Three shoes swing outward to couple a 6,000 rpm engine to a helicopter's gearbox. The engine gives 33 N m, and the clutch must stay free up to about 2,000 rpm.

Origin: the crankshaft axis. Each shoe pivots on an 8 mm screw at 36 mm radius, taken as angle 0; the hub turns toward positive angles. The gap between hub face and screw head is 16 mm. The hub's boss has a 20 mm radius, the drum a 52 mm bore radius.

A friction lining 3 mm thick and 8.8 mm wide is bonded to the shoe from 15° to 90°. One garter spring, 7 mm thick, runs round all three shoes beside the linings and pulls with 140 N at an inside diameter of 86 mm. The clutch runs dry and hot. Make 900 a year.

The shoe has to be heavy, simple in section and repeatable in weight, so that three balance each other. Pressed and sintered steel gives that: the whole shape is drawn in one direction, with one step.

It fills 110° of the 120° available, from 25 to 49 mm radius, which leaves room for the 3 mm lining. It is 15.8 mm thick, for 0.2 mm of play. Over 7 mm of that it steps down to 43 mm radius, as the spring's seat. The pivot hole is 8.05 mm.

Its mass is about 155 g, centred near 32 mm radius. At 6,000 rpm that throws out 1.9 kN, 44 N m about the pivot. The spring holds back 5.2 N m, which matches the throw at about 2,060 rpm. The free end leads, so friction draws the shoe harder on to the drum. With a coefficient of 0.3, three shoes carry about 96 N m against the 33 asked.

The part in build123d (millimetres):

```python
"""Clutch shoe. z runs along the crankshaft axis from the rotor mast's axis: the screw head lies at z = 189, the hub face at z = 205."""

from build123d import *

Z = Vector(0, 0, 1)
CUT = Mode.SUBTRACT


def outline(corners):
    """A face through corners (u, v) or (u, v, radius)."""
    turn = sum(a[0] * b[1] - a[1] * b[0] for a, b in zip(corners, [*corners[1:], corners[0]]))
    face = Face(Wire.make_polygon([c[:2] for c in (corners if turn > 0 else corners[::-1])]))
    for u, v, radius in (c for c in corners if len(c) > 2):
        face = face.fillet_2d(radius, [face.vertices().sort_by_distance((u, v, 0))[0]])
    return face


def boss(at, along, d, length, mode=Mode.ADD):
    return add(Solid.make_cylinder(d / 2, length, Plane(Vector(at), z_dir=Vector(along))), mode=mode)


SHOE_R = 49
SHOE_ZS = (189, 204.8)
SHOE_PIVOT = 36
SHOE_ARC = (-16, 94)
GARTER_R = 43
GARTER_D = 7  # holds the shoes in to 2000 rpm; at 6000 they carry 96 N m

z0, z1 = SHOE_ZS
with BuildPart() as shoe:
    revolve(Rot(0, 0, SHOE_ARC[0]) * (Plane.XZ * outline([(25, z0), (SHOE_R, z0), (SHOE_R, z1 - GARTER_D), (GARTER_R, z1 - GARTER_D), (GARTER_R, z1), (25, z1)])), Axis.Z, SHOE_ARC[1] - SHOE_ARC[0])
    boss((SHOE_PIVOT, 0, z0), Z, 8.05, z1 - z0, CUT)

result = shoe.part
```
